Upper half of the free-flooding skin of an underwater camera drone; 3,000 a year. Datum: the upright duct's axis on the level joint plane; x starboard, y forward, z up, mm.

- Lower half: M3 screws from below at (0, -195), (±29, -97), (±90, 25), (±90, 148), (±55, 155). Its collars there, 7.7 in the bore, rise 1.2 round the upper half's posts. Behind the side covers its tongues, 14 long, rise 1.2 at y -10, and its notches lie at y -30.
- Upright duct: Ø63, top at z 28.5. Guard its mouth and cover the motor leads running aft from it.
- Stern ducts: Ø63.3, axes x ±58.5, z 0, y -129.5 to -187; side keys 6 wide, y -151.5 to -166. An ear on each, 2.5 thick on z 0, reaches inboard to x ±12.9 at y -155.5 to -176.5. Their motor tubes, Ø30, run forward to y -122.5, with the leads beyond.
- Tether socket: Ø16.6 at (0, -51), top z 39.
- Nose window: 88 x 52, centred on z 0.
- Pressure housing below: up to z 29.4, and to z 32.2 behind the nose window, y 128 to 141.
- Side covers, 1.5 thick, outer face x ±104.5: hooks 48 long at y -138, -73, -8, 57, 122 catch upward at z 18, 2.0 behind the cover. A peg on each, Ø3, at y -183, z 6.
- Sun, salt water, knocks. Air must escape.
- Whole skin within 420 x 240 x 100.

The skin carries no water pressure, only knocks and sun, so it is a 2 mm ASA moulding. Everything meets on one plane, and parting the mould there lets deck, half ducts and motor pods draw upward together. Only the side covers' recesses need slides.

The deck lies 34 mm up at the upright duct. Three spokes, 8 mm wide and 3.8 mm deep, guard the mouth. One points aft, with two skirts beneath it that hide the motor's leads. The stern ducts' keys sit in hollow webs with 3 mm of half height inside.

Nine posts, 7.2 mm across, take threaded inserts in 4 mm bores, so the screws can be undone often. Hook slots are 50 x 3.4 mm. Tongues 14 mm long drop 1.2 mm below the joint and key the halves behind the covers.

Air leaves by twelve 1.3 mm slots on each side near the stern, and by one at each side plate's crown. Recesses 0.7 mm deep in the deck give wet hands some grip.

CAD program (FreeCAD, mm):

```python
"""Upper shell."""

import math
import FreeCAD as App
import Part
from FreeCAD import Vector

WEDGE = 2  # slope of deck and keel, degrees
HULL_HALF = 34  # deck above the middle plane, at the tunnel
WALL = 2
PLAN_R = 430  # bow of nose and stern, seen from above
NOSE_Y, NOSE_R = 170, 39.5
STERN_Y, STERN_R = -108, 32.5
BEAM_HALF, BEAM_Y, BEAM_R, BEAM_EDGE = 22.2, -206, 28.5, 2.4
PLATE_IN, PLATE_OUT, PLATE_EDGE = 94.8, 104.5, 2.5
PLATE_BOW, PLATE_BOW_R, PLATE_AFT, PLATE_AFT_R = 119, 43, -164, 33
PLATE_DRAFT = 0.7
PANEL_RIM = 5.5
PANEL_T = 1.5
HOOK_YS, HOOK_Z = [-138 + 65 * k for k in range(5)], 18
HOOK_L = 48
HOOK_T = 2.4
BARB = 0.5
PEG_Y = -183
PEG_Z = 6
PEG_D = 3
BLEED_L = 14
AXIS_X = 58.5  # stern thrusters
SLEEVE_R, SLEEVE_BORE, SLEEVE_LIP = 33.7, 31.8, 29.8
SLEEVE_FRONT, SLEEVE_BEAD, SLEEVE_END = -129, -186, -191
NECK_R, NECK_FRONT, NECK_END = 17.5, -116, -127
POD_Y, POD_WIDE, POD_HIGH, POD_SHIFT = -88, 35, 23.4, 5
WEB_FRONT, WEB_END, WEB_HALF = -149, -180, 5
TUNNEL_D, SPOKE_W, SPOKE_T = 60, 8.4, 3.8
SPOKES = (30, 150, 270)
SOCKET_Y, SOCKET_HOLE = -51, 20.6
PANE_W, PANE_H, PANE_R = 88, 52, 12
VENT_COUNT, VENT_PITCH, VENT_X, VENT_Y, VENT_RAKE, VENT_W, VENT_L = 12, 3, 42.8, -91.5, 6, 1.3, 4.6
GRIP_X, GRIP_L, GRIP_W, GRIP_DEEP, GRIP_RAKE = 71, 33, 10, 0.7, 9
GRIP_YS = (115.5, 102, -43.5, -57)
NOSE_GRIP_TURN, NOSE_GRIP_RISE = 9.5, 20  # degrees round the bow and up the nose
WELLS = [(0, -195)] + [(side * x, y) for x, y in ((29, -97), (90, 25), (90, 148), (55, 155)) for side in (-1, 1)]
BOSS_D = 7.2
INSERT_D = 4
COLLAR_H = 1.2
UPPER_TONGUE, LOWER_TONGUE, TONGUE_L = -30, -10, 14  # key the shells behind the panels
SIDES = (-1, 1)
X_DIR, Z_DIR = Vector(1, 0, 0), Vector(0, 0, 1)


def tan(degrees):
    return math.tan(math.radians(degrees))


def deck_z(y):
    return HULL_HALF + y * tan(WEDGE)


def deck():
    """The sloping plane of the deck."""
    return App.Placement(Vector(0, 0, HULL_HALF), App.Rotation(X_DIR, WEDGE))


def fused(shapes):
    whole = shapes[0]
    for shape in shapes[1:]:
        whole = whole.fuse(shape).removeSplitter()
    return whole


def block(x0, x1, y0, y1, z0, z1):
    return Part.makeBox(abs(x1 - x0), abs(y1 - y0), abs(z1 - z0), Vector(min(x0, x1), min(y0, y1), min(z0, z1)))


def outline(points, radii=(0, 0, 0, 0)):
    """A closed wire with four corners, each rounded to its own radius."""
    points = [Vector(*point) for point in points]
    corners = []
    for k, (corner, radius) in enumerate(zip(points, radii)):
        back = (points[k - 1] - corner).normalize()
        ahead = (points[(k + 1) % 4] - corner).normalize()
        half = back.getAngle(ahead) / 2
        reach = radius / math.tan(half)
        middle = corner + (back + ahead).normalize() * (radius / math.sin(half) - radius)
        corners.append((corner + back * reach, middle, corner + ahead * reach))
    edges = []
    for k, (start, middle, end) in enumerate(corners):
        if radii[k]:
            edges.append(Part.Arc(start, middle, end).toShape())
        edges.append(Part.makeLine(end, corners[(k + 1) % 4][0]))
    return Part.Wire(edges)


def oblong(width, height, radius, at=(0, 0), turn=0, inset=0):
    x, y, r = width / 2 - inset, height / 2 - inset, radius - inset
    wire = outline([(-x, -y, 0), (x, -y, 0), (x, y, 0), (-x, y, 0)], (r, r, r, r))
    return wire.rotated(Vector(0, 0, 0), Z_DIR, turn).translated(Vector(at[0], at[1], 0))


def drafted(sketch, z0, z1, angle):
    """A sketch, as a function of its inset, drawn from level z0 to z1, narrowing by the draft angle."""
    lean = abs(z1 - z0) * tan(angle)
    ends = [sketch(inset).translated(Vector(0, 0, z)) for inset, z in ((0, z0), (lean, z1))]
    return Part.makeLoft(ends, True, True)


def across(wire, x0, x1):
    """A wire drawn as seen from the side, extruded from x0 to x1."""
    place = App.Placement(Vector(x0, 0, 0), App.Rotation(Vector(1, 1, 1), 120))
    return Part.Face(wire).extrude(Vector(0, 0, x1 - x0)).transformed(place.toMatrix())


def lengthwise(section, y0, y1, radii=(0, 0, 0, 0)):
    """A section in x and z, extruded from y0 to y1."""
    wire = outline([(x, y0, z) for x, z in section], radii)
    return Part.Face(wire).extrude(Vector(0, y1 - y0, 0))


def end_frame(tip, radius, way):
    """The axis, square to the deck, about which the nose (way 1) or the stern (-1) is swept."""
    y = tip - way * radius
    centre = deck().inverse().multVec(Vector(0, y, deck_z(y) - radius / math.cos(math.radians(WEDGE))))
    return deck() * App.Placement(Vector(0, centre.y - way * (PLAN_R - radius), 0), App.Rotation())


def hull_end(tip, radius, way, inset, half_width):
    start, middle, top = [
        Vector(PLAN_R - radius + (radius - inset) * math.cos(a), 0, -radius + (radius - inset) * math.sin(a))
        for a in (math.radians(-15), math.radians(37.5), math.radians(90))
    ]
    arc = Part.Arc(start, middle, top).toShape()
    rest = Part.makePolygon([top, Vector(0, 0, -inset), Vector(0, 0, -60), Vector(start.x, 0, -60), start])
    sector = Part.Face(Part.Wire([arc] + rest.Edges)).revolve(Vector(0, 0, 0), Z_DIR, 60)
    place = end_frame(tip, radius, way) * App.Placement(Vector(0, 0, 0), App.Rotation(Z_DIR, way * 90 - 30))
    return sector.transformed(place.toMatrix()).common(block(-half_width, half_width, 0, way * 200, 0, 50))


def hull_body(inset, half_width):
    """Upper half of the wedge, so far inside the skin."""
    return fused([hull_end(NOSE_Y, NOSE_R, 1, inset, half_width), hull_end(STERN_Y, STERN_R, -1, inset, half_width)])


def beam_body(inset, front=-40):
    y = BEAM_Y + BEAM_R
    radius = BEAM_R - inset
    centre = Vector(-30, y, deck_z(y) - BEAM_R / math.cos(math.radians(WEDGE)))
    up = Vector(0, -tan(WEDGE), 1).normalize()
    aft = Vector(0, -1, 0)
    crown = centre + up * radius
    tip = centre + aft * radius
    arc = Part.Arc(tip, centre + (up + aft).normalize() * radius, crown).toShape()
    rest = Part.makePolygon([
        crown,
        Vector(-30, front, crown.z + (front - crown.y) * tan(WEDGE)),
        Vector(-30, front, -5),
        Vector(-30, tip.y, -5),
        tip,
    ])
    beam = Part.Face(Part.Wire([arc] + rest.Edges)).extrude(Vector(60, 0, 0))
    half = BEAM_HALF - inset
    beam = beam.common(lengthwise([(-half, 0), (half, 0), (half - 40 * tan(1), 40), (40 * tan(1) - half, 40)], 0, -220))
    edges = [
        e for e in beam.Edges
        if abs(e.CenterOfMass.x) > half - 1 and e.CenterOfMass.z > 10 and e.CenterOfMass.y < front - 1
    ]
    return beam.makeFillet(BEAM_EDGE - inset * 0.7, edges)


def plate_outline(inset):
    """A side plate as seen from the side, so far inside its rim."""
    lean = (PLATE_BOW_R - PLATE_AFT_R) / (PLATE_BOW - PLATE_AFT)
    ends = ((PLATE_BOW, PLATE_BOW_R - inset), (PLATE_AFT, PLATE_AFT_R - inset))
    (bow_low, bow_high), (aft_low, aft_high) = [
        [Vector(y - r * lean, side * r * math.sqrt(1 - lean**2), 0) for side in SIDES] for y, r in ends
    ]
    return Part.Wire([
        Part.Arc(bow_low, Vector(PLATE_BOW + PLATE_BOW_R - inset, 0, 0), bow_high).toShape(),
        Part.makeLine(bow_high, aft_high),
        Part.Arc(aft_high, Vector(PLATE_AFT - PLATE_AFT_R + inset, 0, 0), aft_low).toShape(),
        Part.makeLine(aft_low, bow_low),
    ])


def plate_body(inset):
    inner = PLATE_IN + inset
    outer = PLATE_OUT - PANEL_T - 0.9 * inset if inset else PLATE_OUT
    lean = 50 * tan(PLATE_DRAFT)
    section = [(inner, 0), (outer, 0), (outer - lean * bool(inset), 50), (inner + lean, 50)]
    plate = across(plate_outline(inset), 90, 110).common(lengthwise(section, 200, -220))
    if not inset:
        for x, radius in ((PLATE_OUT, PLATE_EDGE), (PLATE_IN, 1)):
            rims = [
                e for e in plate.Edges
                if e.CenterOfMass.z > 5 and e.Length > 20 and abs(e.CenterOfMass.x - x) < 1
            ]
            plate = plate.makeFillet(radius, rims)
    return plate


def on_stern_axis():
    """Local z runs aft along a stern thruster, so that a level is -y."""
    return App.Placement(Vector(AXIS_X, 0, 0), App.Rotation(X_DIR, 90))


def pod_body(inset):
    centre = Vector(-POD_SHIFT - 0.35 * inset, 0, -POD_Y - 2 * inset)
    mouth = Part.Ellipse(
        centre - Vector(POD_WIDE + 0.05 * inset, 0, 0),
        centre - Vector(0, POD_HIGH - 0.6 * inset, 0),
        centre,
    ).toShape()
    front, end = -NECK_FRONT - 0.2 * inset, -NECK_END + inset
    neck = Part.makeCircle(NECK_R - inset, Vector(0, 0, front)).rotated(Vector(0, 0, 0), Z_DIR, 180)
    pod = Part.makeLoft([Part.Wire([mouth]), Part.Wire([neck])], True, True)
    pod = pod.fuse(Part.makeCylinder(NECK_R - inset, end - front, Vector(0, 0, front)))
    if not inset:
        pod = pod.makeFillet(1.2, [max(pod.Edges, key=lambda e: e.CenterOfMass.z)])
    return pod.common(block(-50, 50, 0, 50, 0, 200)).transformed(on_stern_axis().toMatrix())


def sleeve_body():
    front, bead, end = -SLEEVE_FRONT, -SLEEVE_BEAD, -SLEEVE_END
    nose, tail = (SLEEVE_R - SLEEVE_BORE) / 2, (SLEEVE_R - SLEEVE_LIP) / 2
    outside = [
        Vector(SLEEVE_R, 0, front + nose),
        Vector(SLEEVE_R, 0, bead - 0.7),
        Vector(SLEEVE_R - 0.4, 0, bead),
        Vector(SLEEVE_R, 0, bead + 0.7),
        Vector(SLEEVE_R, 0, end - tail),
    ]
    inside = [
        Vector(SLEEVE_LIP, 0, end - tail),
        Vector(SLEEVE_LIP, 0, bead + 1.8),
        Vector(SLEEVE_BORE, 0, bead + 1.2),
        Vector(SLEEVE_BORE, 0, front + nose),
    ]
    edges = [Part.Arc(inside[-1], Vector(SLEEVE_BORE + nose, 0, front), outside[0]).toShape()]
    edges += Part.makePolygon(outside).Edges
    edges.append(Part.Arc(outside[-1], Vector(SLEEVE_LIP + tail, 0, end), inside[0]).toShape())
    edges += Part.makePolygon(inside).Edges
    sleeve = Part.Face(Part.Wire(edges)).revolve(Vector(0, 0, 0), Z_DIR, 180)
    return sleeve.transformed(on_stern_axis().toMatrix())


def web_body(inset, x0, x1):
    front, end, top = WEB_FRONT - inset, WEB_END + inset, WEB_HALF - inset
    section = outline(
        [(x0, end, 0), (x0, front, 0), (x0, front - top * tan(3), top), (x0, end + top * tan(3), top)],
        (0, 0, 3 - inset, 3 - inset),
    )
    return Part.Face(section).extrude(Vector(x1 - x0, 0, 0))


def both_sides(shape):
    return [shape, Part.makeCompound([shape]).mirror(Vector(0, 0, 0), X_DIR).Solids[0]]


def shell_room(inset):
    """The room under a shell, so far inside the skin."""
    pieces = [hull_body(inset, PLATE_IN + 4), beam_body(inset + 0.1)]
    for piece in (plate_body(inset), pod_body(inset), web_body(inset, BEAM_HALF - 4, PLATE_IN + 4)):
        pieces += both_sides(piece)
    return fused(pieces)


def window_opening():
    half, high = PANE_W / 2, PANE_H / 2
    section = [(-half - 0.85, -1), (half + 0.85, -1), (half - 0.6, high), (0.6 - half, high)]
    return lengthwise(section, 140, 230, (0, 0, PANE_R, PANE_R))


def panel_wall_holes():
    """Through the wall behind the starboard panel: slots for its hooks, a hole for its peg, and a slot at the crown that bleeds the air."""
    x0, x1 = PLATE_OUT - PANEL_T - 2.6, PLATE_OUT
    crown = PLATE_BOW_R - PANEL_RIM
    bleed = block(x0 - 1, x1 + 1, PLATE_BOW - BLEED_L / 2, PLATE_BOW + BLEED_L / 2, crown - 3, crown + 3)
    holes = [across(plate_outline(PANEL_RIM + 0.05), x0, x1).common(bleed)]
    high = HOOK_T + 2 * BARB
    for y in HOOK_YS:
        holes.append(across(oblong(HOOK_L + 2, high, 0.5, (y, HOOK_Z + 0.05 - high / 2)), x0, x1))
    holes.append(Part.makeCylinder(PEG_D / 2 + 0.05, x1 - x0, Vector(x0, PEG_Y, PEG_Z), X_DIR))
    return holes


def vents():
    r, y = VENT_W / 2, (VENT_L - VENT_W) / 2
    slot = Part.Face(Part.Wire([
        Part.Arc(Vector(r, y, 0), Vector(0, y + r, 0), Vector(-r, y, 0)).toShape(),
        Part.makeLine(Vector(-r, y, 0), Vector(-r, -y, 0)),
        Part.Arc(Vector(-r, -y, 0), Vector(0, -y - r, 0), Vector(r, -y, 0)).toShape(),
        Part.makeLine(Vector(r, -y, 0), Vector(r, y, 0)),
    ])).extrude(Vector(0, 0, 20))
    return [
        slot.translated(Vector(side * (VENT_X + k * VENT_PITCH), VENT_Y + k * VENT_PITCH * tan(VENT_RAKE), 15))
        for k in range(VENT_COUNT) for side in SIDES
    ]


def half_shell():
    """What the upper and lower shells share: hull, tail beam, side plates, pods and duct sleeves, with their vents."""
    pieces = [hull_body(0, PLATE_IN + 1.5), beam_body(0)]
    for piece in (
        plate_body(0),
        pod_body(0),
        sleeve_body(),
        web_body(0, BEAM_HALF - 1, AXIS_X - SLEEVE_R + 1.2),
        web_body(0, AXIS_X + SLEEVE_R - 1.2, PLATE_IN + 1),
    ):
        pieces += both_sides(piece)
    shell = fused(pieces).cut(shell_room(WALL))
    shell = shell.cut(both_sides(across(plate_outline(PANEL_RIM), PLATE_OUT - PANEL_T, PLATE_OUT + 1)))
    shell = shell.cut([hole for own in panel_wall_holes() for hole in both_sides(own)])
    shell = shell.cut(window_opening())
    shell = shell.cut(vents())
    seat = (
        end_frame(NOSE_Y, NOSE_R, 1)
        * App.Placement(Vector(0, 0, 0), App.Rotation(Z_DIR, -NOSE_GRIP_TURN))
        * App.Placement(Vector(0, PLAN_R - NOSE_R, -NOSE_R), App.Rotation(X_DIR, NOSE_GRIP_RISE - 90))
    )
    grip = drafted(lambda inset: oblong(35, 14.5, 4.2, inset=inset), NOSE_R + 0.05, NOSE_R - 0.95, 72)
    return shell.cut(both_sides(grip.transformed(seat.toMatrix()))).removeSplitter()


def spoke_window(inset):
    """An opening between two spokes, pointing along x, so far inside its rim."""
    rim, spoke, corner = TUNNEL_D / 2 + 0.2 - inset, SPOKE_W / 2 - 0.2 + inset, 0.8 - inset
    c, s = math.cos(math.radians(30)), math.sin(math.radians(30))
    along, away = Vector(s, -c, 0), Vector(c, s, 0)
    inner = Vector((spoke + corner) / c, 0, 0)
    outer = along * math.sqrt((rim - corner) ** 2 - (spoke + corner) ** 2) + away * (spoke + corner)
    outward = Vector(outer).normalize()
    low = [
        inner - away * corner,
        outer - away * corner,
        outer + (outward - away).normalize() * corner,
        outer + outward * corner,
    ]
    high = [Vector(p.x, -p.y, 0) for p in low]
    return Part.Wire([
        Part.makeLine(low[0], low[1]),
        Part.Arc(low[1], low[2], low[3]).toShape(),
        Part.Arc(low[3], Vector(rim, 0, 0), high[3]).toShape(),
        Part.Arc(high[3], high[2], high[1]).toShape(),
        Part.makeLine(high[1], high[0]),
        Part.Arc(high[0], inner - Vector(corner, 0, 0), low[0]).toShape(),
    ])


def spoke_windows(top, deep):
    """The three openings between the spokes of a guard."""
    window = drafted(spoke_window, top + 0.5, top - deep - 0.5, 3)
    return [
        window.rotated(Vector(0, 0, 0), Z_DIR, spoke + 60).transformed(deck().toMatrix())
        for spoke in SPOKES
    ]


def guard_rim_edges(part):
    to_deck = deck().inverse()
    return [
        e for e in part.Edges
        if abs(to_deck.multVec(e.CenterOfMass).z) < 0.01
        and math.hypot(e.CenterOfMass.x, e.CenterOfMass.y) < TUNNEL_D / 2 + 1
    ]


def well_posts(d):
    """Posts from the middle plane out to the skin, at the shell screws."""
    room = fused([hull_body(WALL / 2, PLATE_IN + 4), beam_body(WALL / 2 + 0.1)])
    return [Part.makeCone(d / 2, d / 2 + 40 * tan(0.5), 40, Vector(x, y, 0)).common(room) for x, y in WELLS]


def skin_height(x, y):
    """Height of the inside of a shell over a point."""
    room = beam_body(WALL + 0.1) if y < STERN_Y else hull_body(WALL, PLATE_IN + 4)
    line = Part.makeLine(Vector(x, y, 1), Vector(x, y, 60))
    return max(v.Z for v in line.common(room).Vertexes)


def tongues(shell, own, other):
    """A shell's own tongues, and the notches for those of the other."""
    for side in SIDES:
        tongue = block(side * (PLATE_OUT - PANEL_T - 0.9 * WALL), side * (PLATE_OUT - PANEL_T), own - TONGUE_L / 2, own + TONGUE_L / 2, -COLLAR_H, 0)
        notch = block(side * (PLATE_OUT - 4), side * PLATE_OUT, other - TONGUE_L / 2 - 0.2, other + TONGUE_L / 2 + 0.2, 0, COLLAR_H + 0.6)
        shell = fused([shell, tongue]).cut(notch)
    return shell


shell = half_shell()
guard = Part.makeCone(TUNNEL_D / 2 + 2, TUNNEL_D / 2 + 2.2, SPOKE_T - 1, Vector(0, 0, -SPOKE_T))
shell = fused([shell, guard.transformed(deck().toMatrix())])
shell = shell.cut(spoke_windows(0, SPOKE_T))
shell = shell.makeFillet(0.7, guard_rim_edges(shell))
for side in SIDES:  # skirts under the aft spoke cover the motor's leads
    skirt = drafted(lambda inset: oblong(1.4, 12.5, 0.6, (side * 3.3, -22.5), inset=inset), 30, 25, 1)
    shell = fused([shell, skirt])
shell = shell.cut(Part.makeCylinder(SOCKET_HOLE / 2, 15, Vector(0, SOCKET_Y, 25)))
for y in GRIP_YS:
    turn = math.copysign(GRIP_RAKE, -y)
    grip = drafted(lambda inset: oblong(GRIP_L, GRIP_W, 3.2, (GRIP_X, y), turn, inset), 0.1, -GRIP_DEEP, 68)
    shell = shell.cut(both_sides(grip.transformed(deck().toMatrix())))
shell = fused([shell] + well_posts(BOSS_D))
for x, y in WELLS:
    shell = shell.cut(Part.makeCylinder(INSERT_D / 2, 6.5, Vector(x, y, 0)))
    depth = skin_height(x, y) - 1.2 - 6.5
    shell = shell.cut(Part.makeCone((INSERT_D - 0.1) / 2, (INSERT_D - 0.6) / 2, depth, Vector(x, y, 6.5)))
shell = tongues(shell, UPPER_TONGUE, LOWER_TONGUE)

result = shell.removeSplitter()
Part.show(result)
```
